This shaft is the heart of a breaker's spring mechanism: it links the lever that the cam drives to the lever that moves the poles. It turns 60°.

Positions are from the middle between its bearings, right positive:

- Cam lever: hub -58 to +58, bore 42 mm.
- Two roller bearings: bore 40 mm, 23 mm wide, outward from ±58.
- Pole lever: hub -186 to -94, bore 39 mm.
- Position flag: its face at -194, two M5 screws 20 mm apart.
- Switch: a tang 3.94 mm thick, which reaches in to +75 from a 12 mm spindle that begins at +82. The switch's body begins at +85.

With the breaker closed, both hubs' 12 mm keyways face the rear, the tang stands upright, and the flag's screws lie on a line that rises 27° to the front.

The opening spring then pulls the pole lever with 12.5 kN at -119, on a 104 mm arm: 1,300 N m. A damper on the same lever, at -161, ends the opening: it takes up to 1,010 J in 40 mm, so it pushes back with 25 kN on average. Dry cabinet, 200 a year.

Everything goes on from the ends, so the diameters step down from the middle: 42 mm for the cam lever, 40 mm for the bearings and 39 mm for the pole lever. No ring or hub is forced over a seat that isn't its own.

I turn the shaft from quenched and tempered 42CrMo4 bar. At the left bearing, 1,300 N m twists the 40 mm section with 103 MPa. The spring's pull, 49.5 mm outside that bearing, bends it with 12.5 kN x 49.5 mm, or 98 MPa. Together that is about 205 MPa. The damper pushes 91.5 mm outside the bearing, and alone would bend the shaft with 25 kN x 91.5 mm, or 364 MPa; the poles and the spring push the other way and take part of that off. That calls for this steel: it yields at some 650 MPa, so the damper may peak at 44 kN.

- **Lever seats:** 0.06 mm over their bores for a shrink fit, because the torque reverses and a key alone would work loose. Keys 110 and 80 mm long back them up.
- **Key seats:** both are milled in line in one set-up, so the two levers keep their angle.
- **Ends:** the right one has a slot 4 mm wide and 7.5 mm deep for the switch; the left one has two M5 threads for the flag. The right end stops at +81.5, 0.5 mm short of the switch's spindle: at +82 it would touch, and any error in length would press on the switch. The slot's floor is at +74, 1 mm clear of the tang.

CAD program (FreeCAD, mm):

```python
"""Output shaft. z = 0 is the middle between the bearings, and z runs to the right. With the breaker closed, x points to the rear and y up."""

import FreeCAD as App
import Part
from FreeCAD import Vector
from math import cos, radians, sin

PITCH = 840
SHAFT_D = 40
TIGHT, SHRUNK, SLIP = 0.02, 0.06, 0.04  # over and under the hole: m6, t6 and f7 in H7
DRIVE_X = PITCH / 2
MECH_X, MECH_GAP, PLATE_T = 560, 60, 25
MECH_OUT = MECH_GAP + PLATE_T
HUB_HALF = 58
KEY_W = 12
KEY_H = 8
KEY_SUNK = 5
TANG_W = 4
TANG_SLOT = 8  # from the switch's spindle to the slot's floor
SPINDLE_GAP = 0.5  # keeps errors in length off the switch
ROLLER_SEAT, LEVER_SEAT, HUB_KEY, LEVER_KEY = 42, 39, 110, 80  # the output shaft steps down from its middle
OUTPUT_FORK = 88
FLAG_X = 366
FLAG_ANGLE = 153
FLAG_CIRCLE = 10
BEARINGS = {"NJ308": (40, 90, 23, 52)}


def circle(n, r, start=0, z=0):
    """n places evenly on a bolt circle."""
    angles = [radians(start + 360 * k / n) for k in range(n)]
    return [Vector(r * cos(a), r * sin(a), z) for a in angles]


def turn(points):
    """Revolves a section of (r, z) corners about z."""
    corners = [Vector(0, r, z) for r, z in points]
    section = Part.Face(Part.makePolygon(corners + corners[:1]))
    return section.revolve(Vector(0, 0, 0), Vector(0, 0, 1), 360)


def keyseat(z, length, d, w=KEY_W, sunk=KEY_SUNK):
    """A seat for a DIN 6885 key on the +x side of a shaft along z."""
    x, y = d / 2 - sunk, w / 2
    low, high = z - (length - w) / 2, z + (length - w) / 2
    wire = Part.Wire([
        Part.makeLine(Vector(x, y, low), Vector(x, y, high)),
        Part.Arc(Vector(x, y, high), Vector(x, 0, high + y), Vector(x, -y, high)).toShape(),
        Part.makeLine(Vector(x, -y, high), Vector(x, -y, low)),
        Part.Arc(Vector(x, -y, low), Vector(x, 0, low - y), Vector(x, y, low)).toShape(),
    ])
    return Part.Face(wire).extrude(Vector(KEY_H, 0, 0))


def output_shaft_blank():
    """Each seat is larger than those that its ring or lever passes on the way to it."""
    middle, ring = (ROLLER_SEAT + SHRUNK) / 2, (SHAFT_D + TIGHT) / 2
    lead, lever = (SHAFT_D - SLIP) / 2, (LEVER_SEAT + SHRUNK) / 2
    left, right = FLAG_X - MECH_X, MECH_OUT - 3 - SPINDLE_GAP
    shoulder, out = DRIVE_X - MECH_X + OUTPUT_FORK / 2 + 2, -HUB_HALF - BEARINGS["NJ308"][2]
    return turn([
        (0, left), (lever - 1, left), (lever, left + 1),
        (lever, shoulder), (lead, shoulder + 0.5),
        (lead, out - 1), (ring, out), (ring, -HUB_HALF),
        (middle - 0.3, -HUB_HALF), (middle, -HUB_HALF + 0.3),
        (middle, HUB_HALF - 0.3), (middle - 0.3, HUB_HALF),
        (ring, HUB_HALF), (ring, right - 1), (ring - 1, right), (0, right),
    ])


cuts = [
    keyseat(0, HUB_KEY, ROLLER_SEAT),
    keyseat(DRIVE_X - MECH_X, LEVER_KEY, LEVER_SEAT),
]
for place in circle(2, FLAG_CIRCLE, FLAG_ANGLE, FLAG_X - MECH_X):
    cuts.append(Part.makeCylinder(5 / 2, 14, place))
cuts.append(Part.makeBox(TANG_W, 2 * SHAFT_D, TANG_SLOT + 3,
                         Vector(-TANG_W / 2, -SHAFT_D, MECH_OUT - 3 - TANG_SLOT)))

result = output_shaft_blank()
for tool in cuts:
    result = result.cut(tool)

Part.show(result)
```
